Please design the plate that closes the lock cylinder in a prosthetic elbow. The cylinder is a 9 mm bore in a flat face. A 3 mm steel pull rod comes out along its axis, which is your datum. A return spring, 8.4 mm across, stands on the plate inside the bore. The piston, which carries the gas seal, lands on it with a 6 mm foot at the end of each stroke. Spring and foot together push outward with up to 57 N, the gas force at the relief valve's setting.

One M3 button screw is available, at x 1, y 8.5 mm. The face extends to x −5.8, y −6 and y 12; at x 5.6 a wall stands up from it. The rod may touch the plate lightly as it slides. Annual need: 50.

A flat plate is enough, since the gas is sealed at the piston and this end is open to air. I cut it by laser from 1.52 mm C260 brass, which lets a steel rod rub without scoring.

The plate is 10 mm wide, which keeps it 0.6 mm off the wall, and 16.8 mm long to take in the screw. The rod's hole is 3.3 mm: close enough to cover the spring's end coil, loose enough not to bind. The screw's hole is 3.4 mm.

With one screw, the plate works as a short cantilever. From the edge of the screw's head to the rod is about 5.7 mm, so 57 N gives 325 N mm. On a section 9.4 mm wide that is about 90 MPa, which brass sheet bears. The corners are rounded, and one long side tapers toward the screw.

CAD program (CadQuery, mm):

```python
"""Gland."""

import cadquery as cq

ROD_D = 3
GLAND_T, GLAND_SCREW = 1.52, (1, 8.5)


def outline(points, thickness):
    """A plate through (x, y) corners; a third number rounds that corner."""
    plate = cq.Workplane("XY").polyline([p[:2] for p in points]).close().extrude(thickness)
    for x, y, radius in (p for p in points if len(p) > 2):
        corner = cq.selectors.NearestToPointSelector((x, y, thickness / 2))
        plate = plate.edges("|Z").edges(corner).fillet(radius)
    return plate


GLAND = [(-5, -5, 2.5), (5, -5, 2.5), (5, GLAND_SCREW[1] + 3.3, 2.5), (-3, GLAND_SCREW[1] + 3.3, 2.5), (-5, 4, 5)]

gland = (
    outline(GLAND, GLAND_T)
    .faces(">Z")
    .workplane(origin=(0, 0, 0))
    .hole(ROD_D + 2 * 0.15)
    .pushPoints([GLAND_SCREW])
    .hole(3.4)
)

result = gland
```
